A skid-steer desert rover needs 80 wheel shafts a year, each carrying one wheel and driving it with up to 100 N m from a gearbox inside the body. Outward from the body's wall, the gearbox's keyed 25 mm bore spans −62 to −15 mm, two 25 × 52 × 15 bearings (shoulders at least 30.6 mm) sit at 61 to 76 and 156 to 171, a 25 mm seal sleeve follows to 188 and a keyed 25 mm hub bore to 222, then a 6 mm washer and an M16 locknut 19.6 mm high, under a cover that closes at 250.5. The wheel's mid-plane is at 191, with 1,000 N of radial load including shocks and 300 N sideways at the ground, 210 mm below the axis.

Bending peaks at the outer bearing: 1,000 N × 27.5 mm plus 300 N × 210 mm is 91 N m. On a 25 mm section of 1,534 mm³ that is 59 MPa, and the torque adds 33 MPa of shear, which plain C45 carries easily. The shaft is turned from bright bar between chuck and centre, and its keyways are milled.

The middle is 32 mm across from 76 to 156 mm. It gives both bearings a shoulder above the required 30.6 mm, and each bearing is pressed on from its own end. The seats measure 25.01 mm, because the inner rings turn under the load and mustn't creep.

Outside the seats the shaft drops to 24.97 mm towards the gearbox and 24.98 mm towards the hub, so those parts slide on.

Both keyways are 8 mm wide and 4 mm deep. The gearbox's is 40 mm long: 8,000 N on 32 × 3 mm is 83 MPa at peak torque. The hub's is 28 mm, to fit its shorter bore, and bears more: 8,000 N on 20 × 3 mm is 133 MPa, which the hub's 7075-T6 aluminium carries, as it yields above 400 MPa. The M16 end stops at 249.5 mm, 1.9 mm past the nut.

The part in build123d (millimetres):

```python
"""Axle."""

from build123d import *

X = Vector(1, 0, 0)
Z = Vector(0, 0, 1)
CUT = Mode.SUBTRACT
BEARING_BORE = 25
BEARING_W = 15
BEARING_GRIP = 0.01  # k5: the inner rings turn under the load and are pressed on; the outer rings slide into H7 bores
INNER_BEARING, OUTER_BEARING = 61, 156
CIRCLIP_Z = OUTER_BEARING + BEARING_W
AXLE_D = 32
STUB_D, STUB_PLAY, AXLE_START, AXLE_THREAD, AXLE_END = BEARING_BORE, 0.03, -60, 220, 249.5
KEY_W = 8
KEY_H = 7
KEY_SHAFT = 4
STUB_KEY_L, HUB_KEY_L = 40, 28  # at peak torque the gearbox's key bears 83 MPa and the hub's 133
STUB_KEY_Z, HUB_KEY_Z = -38, 204


def outline(points, plane=Plane.XY, edge=fillet):
    """A polygon; a third number rounds (or chamfers) that corner."""
    with BuildSketch() as flat:
        with BuildLine():
            Polyline(*[p[:2] for p in points], close=True)
        make_face()
        for p in points:
            if len(p) > 2:
                edge(flat.vertices().sort_by_distance((p[0], p[1], 0))[0], p[2])
    return plane * flat.sketch


def turned(*rows, mode=Mode.ADD):
    """Revolves a section about z. Rows: diameter, z and, if it has one, the corner's chamfer."""
    revolve(outline([(row[0] / 2, *row[1:]) for row in rows], Plane.XZ, chamfer), Axis.Z, mode=mode)


def keyway(length, shaft, z):
    with BuildSketch(Plane((shaft / 2 - KEY_SHAFT, 0, z), x_dir=Z, z_dir=X), mode=Mode.PRIVATE) as slot:
        SlotOverall(length, KEY_W)
    extrude(slot.sketch, KEY_H, mode=CUT)


seat, stub, slip, shoulder = BEARING_BORE + BEARING_GRIP, STUB_D - STUB_PLAY, BEARING_BORE - 0.02, INNER_BEARING + BEARING_W
with BuildPart() as axle:
    turned((0, AXLE_START), (stub, AXLE_START, 1), (stub, INNER_BEARING - 1), (seat, INNER_BEARING), (seat, shoulder), (AXLE_D, shoulder, 0.5),
           (AXLE_D, OUTER_BEARING, 0.5), (seat, OUTER_BEARING), (seat, CIRCLIP_Z), (slip, CIRCLIP_Z + 1), (slip, AXLE_THREAD, 1), (16, AXLE_THREAD),
           (16, AXLE_END, 1.5), (0, AXLE_END))
    keyway(STUB_KEY_L, STUB_D, STUB_KEY_Z)
    keyway(HUB_KEY_L, BEARING_BORE, HUB_KEY_Z)

result = axle.part
```
